- On/off button on the face of a toy's hand controller; it should show at a glance whether it is in or out.
- Datum: top of the switch's stem when out, z toward the user.
- Latching switch: stem 2.4 x 2 mm, travel 1.5 mm; the switch's body begins at z -5.5.
- Case: inner face at z 4, outer face at z 6, with a 9.4 mm hole. Outside, the hole lies in a shallow dish whose floor is at z 5.1. Inside, on one side, the face steps down to z 2.6; the step begins 5.5 mm from the axis, in the direction of the stem's 2 mm.
- Assembly: pushed onto the stem first, then the case comes down over it.
- A child may pick at it with a fingernail. It must stay in.
- 100,000 a year, glossy black.

The top is at z 6.6, so the button stands 0.6 mm above the case when out. Latched in, it drops 1.5 mm to z 5.1, level with the floor of the dish, and the difference is easy to see and feel.

A 10.6 mm flange behind the 9.4 mm hole keeps it in, with 0.7 mm of air to the case above it. Sideways a fully round flange would have only 0.2 mm to the case's step, less than the button's 0.37 mm of play in the hole, so a button that sits off centre could catch under the step on its way out. So the flange has two flats, 10 mm apart in the direction of the stem's 2 mm: they leave 0.5 mm to the step, and still reach 0.3 mm behind the hole's edge, where the round rest of the flange reaches 0.6 mm. The stem's grip therefore only has to hold the button during assembly. Four ribs bite 0.1 mm over the first 1 mm of the stem, and the rest of the 2.5 mm socket is an easy fit that keeps the button straight. A hard press fit over the full depth would strain a wall of about 1 mm for nothing.

It is injection moulded in ABS, with the gloss from the mould. The body is hollow, with a 1.3 mm top and a 1.2 mm radius on the edge. Pressed in, the socket still clears the switch by 1.5 mm.

CAD program (build123d, mm):

```python
"""Power button. z = 0 on top of the switch's stem."""

import math
from build123d import *

DRAFT = 1
RIB_DRAFT = 0.6
CRUSH, CRUSH_R, CRUSH_PLAY = 0.1, 0.2, 0.1  # crush ribs: how far they stand into what they grip, their radius, the play between them
LATCH_STEM = (2.4, 2)
POWER_D, POWER_H, POWER_SKIRT, POWER_GRIP = 8.8, 6.6, 4.2, 2.5
POWER_FLANGE_D, POWER_FLANGE_W, POWER_FLANGE_T = 10.6, 10, 0.9  # diameter, width across its two flats, thickness
BUTTON_RIB_L = 1


def rise(angle):
    return math.tan(math.radians(angle))


def polar(r, angle):
    return r * math.cos(math.radians(angle)), r * math.sin(math.radians(angle))


def outline(points, corner=0):
    """A face that looks up, whichever way round its corners run."""
    face = Face(Wire.make_polygon(points))
    face = face if face.normal_at().Z > 0 else Face(Wire.make_polygon(points[::-1]))
    return face.fillet_2d(corner, face.vertices()) if corner else face


def post(d, root, tip, draft=RIB_DRAFT):
    """A drafted boss or core pin along z, d across at its tip."""
    high = abs(tip - root)
    return Solid.make_cone(d / 2 + high * rise(draft), d / 2, high, Plane((0, 0, root), x_dir=(1, 0, 0), z_dir=(0, 0, tip - root)))


def slab(xs, ys, root, tip, corner=0, draft=RIB_DRAFT):
    """A drafted rib or pocket along z that spans xs and ys at its tip."""
    rims = []
    for z, more in ((root, abs(tip - root) * rise(draft)), (tip, 0)):
        (x0, x1), (y0, y1) = [(min(span) - more, max(span) + more) for span in (xs, ys)]
        rims.append(outline([(x0, y0, z), (x1, y0, z), (x1, y1, z), (x0, y1, z)], corner and corner + more).outer_wire())
    return Solid.make_loft(rims, ruled=True)


def ribbed_bore(profile, ribs):
    """The section of a bore that grips profile on crush ribs; ribs lists the profile's reach and its angle for each."""
    with BuildSketch() as bore:
        add(profile)
        offset(amount=CRUSH_PLAY)
        with Locations(*[polar(reach - CRUSH + CRUSH_R, angle) for reach, angle in ribs]):
            Circle(CRUSH_R, mode=Mode.SUBTRACT)
    return bore.sketch


def across(width, centre=0):
    return centre - width / 2, centre + width / 2


def prism(plan, z0, z1, taper=0):
    with BuildPart() as solid:
        extrude(plan.moved(Location((0, 0, z0))), amount=abs(z1 - z0), dir=(0, 0, z1 - z0), taper=taper)
    return solid.part


SQUARE_STEM = Rectangle(*LATCH_STEM)

with BuildPart() as button:
    add(post(POWER_D - 0.2, POWER_H - POWER_SKIRT, POWER_H, DRAFT))
    fillet(button.edges().sort_by(Axis.Z)[-1], 1.2)
    flange = POWER_H - POWER_SKIRT, POWER_H - POWER_SKIRT + POWER_FLANGE_T
    flats = slab(across(2 * POWER_D), across(POWER_FLANGE_W), *flange, 0, DRAFT)  # clear of the step inside the case
    add(post(POWER_FLANGE_D, *flange, DRAFT) & flats)  # keeps it behind its hole
    add(post(POWER_D - 2.2, 0, POWER_H - 1.3, DRAFT), mode=Mode.SUBTRACT)
    add(slab(*[across(side + 2.3) for side in LATCH_STEM], POWER_H - 1, -POWER_GRIP, 1.1, 0.5))
    add(prism(ribbed_bore(SQUARE_STEM, [(LATCH_STEM[k % 2] / 2, 90 * k) for k in range(4)]), 0, -BUTTON_RIB_L), mode=Mode.SUBTRACT)
    add(slab(*[across(side + 2 * CRUSH_PLAY + 0.02) for side in LATCH_STEM], -POWER_GRIP, -BUTTON_RIB_L), mode=Mode.SUBTRACT)
    add(post(LATCH_STEM[1] - 0.5, -0.1, POWER_H - 1.3), mode=Mode.SUBTRACT)

result = button.part
```
